Needed: 3,000 a year of the part that carries a 400 W motor under a welding robot's elbow and shuts the gear room above it.

Datum: the driven gear's axis, on the gear housing's lower face; x points to the motor, z down.
- The housing's face runs from x -31 to 67 and y ±40. Its gear rooms are 50 mm at (0, 0) and 26 at (33, 0).
- Motor axis at (33, 0), within a few hundredths. The motor has a 50 mm pilot 3 high, a 60 square flange, and four M4 screws on a 70 circle at 45°. Its 24 mm pinion enters with it.
- Two 4 mm pins stand out of the housing at (-22, ±30).
- Four M5 cap screws at x 0 and 33, y ±33 hold everything to the elbow from below.
- A guard is screwed on at the side y -40, with M4 at x 43 and 56.
- Grease must drain here, through an M10 x 1 plug.
- Load: 1.7 kg of motor, 2.5 N m.

This plate sets the distance between two gears, so position comes before strength. It is milled from 6061-T6, with the motor's 50 mm seat and the pin hole bored accurately. One pin fits a round hole. The other fits a slot that points at the first, so the pair locates the plate without fighting over the distance between pins.

The outline follows the housing, 98 x 80, which gives the sealing compound a full face. A 26 hole lets the 24 mm pinion through.

Thickness is 12 mm. The M5 heads need counterbores 6 deep, because the motor's flange overlaps two of them; the plate is therefore screwed on before the motor. That leaves 6 mm under the heads. The same 12 mm gives the motor's M4 screws full threads, and takes the guard's M4 threads in the edge. Two of the motor's threads, at x 8, are open by 0.9 to the edge of the driven gear's room, so its screws go in with thread locker, which seals them.

The drain is tapped through at (-14, 0), under the driven gear in the floor of its room. The 26 hole goes 9 lower, to the motor, so about 4 cm³ of old grease stays there round the pinion.

The part in CadQuery (millimetres):

```python
"""J4 motor plate. Its z points down, from the gear housing to the motor."""

import math
import cadquery as cq

LEAD_IN = 0.5
DRILL_POINT = 140
SLOT_PLAY = 2  # a dowel that only clocks a piece stands in a slot so much longer than wide
J4_PINION_X = 45
J4_PLATE_T = 12
J4_BOX = (14, 112, 80)
J4_PINION_ROOM = (26, 26)
J4_SPAN = 33

SERVO_PILOT, SERVO_CIRCLE, SERVO_SHOULDER = 50, 70, 3
BOX_SCREW_CLEARANCE, BOX_SCREW_COUNTERBORE, BOX_SCREW_GRIP = 5.5, 10, 6
MOTOR_SCREW = 4
DRAIN = 10
DOWEL, DOWEL_SLOT_DEPTH = 4, 6.5
GUARD_SCREW, GUARD_THREAD = 4, 8
GUARD_DRILL, GUARD_DRILL_DEPTH = 3.3, 10

plate = (
    cq.Workplane("XY", origin=((J4_BOX[0] + J4_BOX[1]) / 2 - J4_PINION_X, 0, 0))
    .box(J4_BOX[1] - J4_BOX[0], J4_BOX[2], J4_PLATE_T, centered=(True, True, False))
    .edges("|Z").fillet(8)
)

# motor pilot seat and pinion room
plate = (
    plate.faces(">Z").workplane(origin=(J4_SPAN, 0, 0))
    .cboreHole(J4_PINION_ROOM[0], SERVO_PILOT, SERVO_SHOULDER + 1)
    .faces(">Z").edges("%CIRCLE").edges(cq.selectors.RadiusNthSelector(-1))
    .chamfer(LEAD_IN)
)

# gear housing screws, motor screws, drain under the spur pair, and dowel
plate = (
    plate.faces(">Z").workplane(origin=(0, 0, 0))
    .pushPoints([(x, y) for x in (0, J4_SPAN) for y in (-33, 33)])
    .cboreHole(BOX_SCREW_CLEARANCE, BOX_SCREW_COUNTERBORE, J4_PLATE_T - BOX_SCREW_GRIP)
    .faces(">Z").workplane(origin=(J4_SPAN, 0, 0))
    .polarArray(SERVO_CIRCLE / 2, 45, 360, 4)
    .hole(MOTOR_SCREW)
    .faces(">Z").workplane(origin=(0, 0, 0))
    .pushPoints([(-14, 0)])
    .hole(DRAIN)
    .faces(">Z").workplane(origin=(0, 0, 0))
    .pushPoints([(-22, -30)])
    .hole(DOWEL)
)

# slot for the clocking dowel, from the gear housing side
J4_PLATE_SLOT = (
    cq.Workplane("XY", origin=(-22, 30, 0))
    .slot2D(SLOT_PLAY + DOWEL, DOWEL, 90)
    .extrude(DOWEL_SLOT_DEPTH)
)
plate = plate.cut(J4_PLATE_SLOT)

# tapped holes for the guard, in the edge of the plate
drill_tip = GUARD_DRILL / 2 / math.tan(math.radians(DRILL_POINT / 2))
for x in (43, 56):
    guard_hole = (
        cq.Workplane("XY", origin=(x, -J4_BOX[2] / 2, J4_PLATE_T / 2))
        .polyline([
            (0, 0),
            (GUARD_SCREW / 2, 0),
            (GUARD_SCREW / 2, GUARD_THREAD),
            (GUARD_DRILL / 2, GUARD_THREAD),
            (GUARD_DRILL / 2, GUARD_DRILL_DEPTH),
            (0, GUARD_DRILL_DEPTH + drill_tip),
        ])
        .close()
        .revolve(360, (0, 0, 0), (0, 1, 0))
    )
    plate = plate.cut(guard_hole)

result = plate
```
